- Last gear and output shaft of a servo; 200,000 a year.
- Heights in mm from the top of the lower bush, which carries the gear. That bush is 8.5 across, 3 high.
- Upper bush: bore 6.08, from 5.7 to 8.7; float 0.2.
- Driven by a pinion: 11 teeth, module 0.5, 25°, shift +0.3, centres 11.0, from −2.5 to 1.75; ratio 3:1. Above it a wheel comes within 3.7 of this axis.
- Room round the wheel: radius 8.75.
- Arm: standard 25-tooth, 5.9 spline, from 10.5 to 15, held by a 2.6×8 thread-forming screw that reaches down to 8.3.
- Angle sensor: 3 mm shaft, 2 across flats, entering from below to 3.5; no lost motion.
- Fixed stop blocks hang down to 3.2, outside radius 4.8, their faces 1.2 beyond the ±95° lines, counted from mid-travel, which points straight away from the pinion. There the sensor's flats lie along that direction, and the arm points 57° clockwise of it, seen from above.
- Jam: 0.37 N m, with 62 N sideways at height 16.2.

A jam puts 370 / 8.25 = 45 N on the teeth. Over 3.8 × 0.5 mm, with a form factor near 0.4, that is about 60 MPa, to be tested. Glass-filled nylon is chosen for it, and wheel, stop tab, shaft and spline are one moulding, so no joint carries the torque.

The wheel has 33 teeth and is bored 8.58 mm from below, so it drops 2.5 mm over the lower bush before it rests on it. That saves height and puts the bearing inside the teeth. The upper journal is 6 mm. Between them the shaft is 6.8 mm, 0.3 mm clear of the neighbouring wheel.

The stop tab is 2.4 mm wide and reaches 7 mm radius. It rises 2 mm past the lower edge of the blocks.

The sensor's shaft enters a flatted socket. Four small ribs stand 0.03 mm into its flats and crush, which removes lost motion. The screw's pilot hole ends 1.4 mm above that socket.

The part in CadQuery (millimetres):

```python
"""Output gear. Wheel, stop tab, journal and spline in one, keyed to the potentiometer.

The part is built up from the wheel's underside, z = 0, which lies 2.5 below the top of the lower bush.
The levels among the constants (OUTPUT_Z, THRUST_Z, ROOF and the like) count from the base of the case, 31 below that top.
"""

from math import acos, cos, pi, radians, sin, tan
import cadquery as cq

CASE_H = 38
WALL = 1.3
DRAFT = 0.5
LEAD_IN = 0.3
SLIP = 0.1
CRUSH, CRUSH_R = 0.03, 0.4  # a crush rib of this radius stands so far into what it grips
ROOF = CASE_H - WALL
STAGE_4 = (0.5, 11, 33, 25, 0.3)
BACKLASH = 0.05  # taken off the wheels; in the last stage, half off the pinion
GEAR_1_Z = 24.1
FACE_1 = 1.2
FACE_2 = 2.3
FACE_4 = 3.8
END_FLOAT, FACE_GAP = 0.2, 0.45  # with the float taken up, 0.25 is left between one wheel and the next
GEAR_2_Z = GEAR_1_Z + FACE_1 + FACE_GAP
OUTPUT_Z = GEAR_2_Z + FACE_2 + FACE_GAP
JOURNAL_D = 6
SHOULDER_D = 6.8
BUSH_D = 8.5
BUSH_H = 3
LOWER_PLAY = 0.08
GEAR_SEAT_D = BUSH_D + LOWER_PLAY
DECK_BOSS_TOP = 28
THRUST_Z = DECK_BOSS_TOP + BUSH_H  # the gear stands on the lower bush
STOP_W, STOP_R, STOP_TOP = 2.4, 7, 36.2
SPLINE_TEETH, SPLINE_D, SPLINE_ROOT_D, SPLINE_PLAY = 25, 5.9, 5.4, 0.05
SPLINE_Z, SPLINE_TOP, SPLINE_LEAD = 41.5, 46, 0.4
HORN_ANGLE = -57
HORN_SCREW_CLEAR, HORN_PILOT, HORN_PILOT_DEPTH = 2.8, 2.2, 9.5
POT_SHAFT_D = 3
POT_FLATS = 2
POT_SHAFT_TOP = 34.5
FLAT_RIB_PITCH = 1.5


def level(z):
    return cq.Workplane("XY", origin=(0, 0, z))


def lean(height):
    """What the draft takes off a wall of that height."""
    return height * tan(radians(DRAFT))


def drafted(points, z, height):
    """The counterclockwise polygon drawn up from the level z, its walls leaning inward by the draft."""
    up = cq.Vector(0, 0, 1)
    near = [cq.Vector(x, y, z) for x, y in points]
    far = []
    for before, point, after in zip(near[-1:] + near[:-1], near, near[1:] + near[:1]):
        u, v = (point - before).normalized(), (after - point).normalized()
        far.append(point + up.cross(u + v) * (lean(height) / (1 + u.dot(v))) + up * height)
    outlines = [near, far]
    outlines += [[near[i - 1], near[i], far[i], far[i - 1]] for i in range(len(near))]
    faces = [cq.Face.makeFromWires(cq.Wire.makePolygon(outline, close=True)) for outline in outlines]
    return cq.Solid.makeSolid(cq.Shell.makeShell(faces))


def gear_outline(z, module, count, pressure_angle, shift, thinned):
    """Involute teeth with rounded roots, the first tooth on +X."""
    angle, pitch = radians(pressure_angle), module * count / 2
    base, tip, root = pitch * cos(angle), pitch + module * (1 + shift), pitch - module * (1.25 - shift)
    foot = root + module / 4
    involute = lambda a: tan(a) - a
    half = lambda r: (pi / 2 + 2 * shift * tan(angle) - thinned / module) / count + involute(angle) - involute(acos(min(base / r, 1)))
    polar = lambda r, a: (r * cos(a), r * sin(a))
    radii = [foot + (tip - foot) * k / 5 for k in range(6)]
    gear = level(z).moveTo(*polar(foot, -half(foot)))
    for k in range(count):
        a = 2 * pi * k / count
        gear = (
            gear.spline([polar(r, a - half(r)) for r in radii[1:]], includeCurrent=True)
            .threePointArc(polar(tip, a), polar(tip, a + half(tip)))
            .spline([polar(r, a + half(r)) for r in reversed(radii[:-1])], includeCurrent=True)
            .threePointArc(polar(root, a + pi / count), polar(foot, a + 2 * pi / count - half(foot)))
        )
    return gear.close()


def wheel_outline(z, stage, thinned=BACKLASH):
    return gear_outline(z, stage[0], stage[2], stage[3], -stage[4], thinned)


def spline_outline(turned=0):
    """The serration of the output shaft, with flats on its tips and roots."""
    step = 2 * pi / SPLINE_TEETH
    form = [(SPLINE_ROOT_D, -0.4), (SPLINE_D, -0.13), (SPLINE_D, 0.13), (SPLINE_ROOT_D, 0.4)]
    polar = lambda r, a: (r * cos(a), r * sin(a))
    return [polar(d / 2, (k + f) * step + radians(turned)) for k in range(SPLINE_TEETH) for d, f in form]


shoulder, top, ceiling = ROOF - END_FLOAT - OUTPUT_Z, SPLINE_TOP - OUTPUT_Z, THRUST_Z - OUTPUT_Z
gear = wheel_outline(0, STAGE_4, BACKLASH / 2).extrude(FACE_4).rotate((0, 0, 0), (0, 0, 1), 180 / STAGE_4[2])

# Shaft
neck_z, spline_z = shoulder + BUSH_H, SPLINE_Z - OUTPUT_Z
lead = (
    cq.Workplane("XZ")
    .polyline([
        (SPLINE_D / 2 - SPLINE_LEAD, top),
        (SPLINE_D / 2 + SPLINE_LEAD, top - 2 * SPLINE_LEAD),
        (SPLINE_D / 2 + SPLINE_LEAD, top),
    ])
    .close()
    .revolve(360, (0, 0, 0), (0, 1, 0))
)
gear = (
    gear.union(level(FACE_4).circle(SHOULDER_D / 2).extrude(shoulder - FACE_4, taper=DRAFT))
    .union(level(shoulder).circle(JOURNAL_D / 2).extrude(BUSH_H))
    .union(cq.Solid.makeCone(JOURNAL_D / 2, (SPLINE_D + SPLINE_PLAY) / 2, spline_z - neck_z, cq.Vector(0, 0, neck_z)))
    .union(drafted(spline_outline(turned=HORN_ANGLE), spline_z, SPLINE_TOP - SPLINE_Z))
    .cut(lead)
)

# Stop tab
gear = gear.union(
    level(FACE_4).center(STOP_R / 2, 0).rect(STOP_R, STOP_W).extrude(STOP_TOP - OUTPUT_Z - FACE_4, taper=DRAFT)
)

# Bore that runs on the lower bush, and a socket whose four crush ribs grip the potentiometer's flats at any end float
gear = (
    gear.cut(level(0).circle(GEAR_SEAT_D / 2).extrude(ceiling))
    .edges(cq.selectors.NearestToPointSelector((0, 0, 0)))
    .chamfer(LEAD_IN)
)
depth = POT_SHAFT_TOP + 2 * LEAD_IN - THRUST_Z
mouth = SLIP + 2 * lean(depth)
socket = (
    level(ceiling)
    .circle((POT_SHAFT_D + mouth) / 2)
    .extrude(depth, taper=DRAFT)
    .intersect(level(ceiling).rect(2 * POT_SHAFT_D, POT_FLATS + mouth).extrude(depth, taper=DRAFT))
)
ribs = (
    level(ceiling + 3 * LEAD_IN)
    .rarray(FLAT_RIB_PITCH, POT_FLATS + 2 * (CRUSH_R - CRUSH), 2, 2)
    .circle(CRUSH_R)
    .extrude(depth - 3 * LEAD_IN)
)
gear = gear.cut(socket).union(ribs)

# Pilot hole of the horn screw
gear = gear.cut(
    cq.Solid.makeCone(
        (HORN_PILOT - lean(HORN_PILOT_DEPTH)) / 2,
        (HORN_PILOT + lean(HORN_PILOT_DEPTH)) / 2,
        HORN_PILOT_DEPTH,
        cq.Vector(0, 0, top - HORN_PILOT_DEPTH),
    )
).cut(
    cq.Solid.makeCone(
        HORN_SCREW_CLEAR / 2 - 2 * LEAD_IN,
        HORN_SCREW_CLEAR / 2,
        2 * LEAD_IN,
        cq.Vector(0, 0, top - 2 * LEAD_IN),
    )
)

result = gear
```
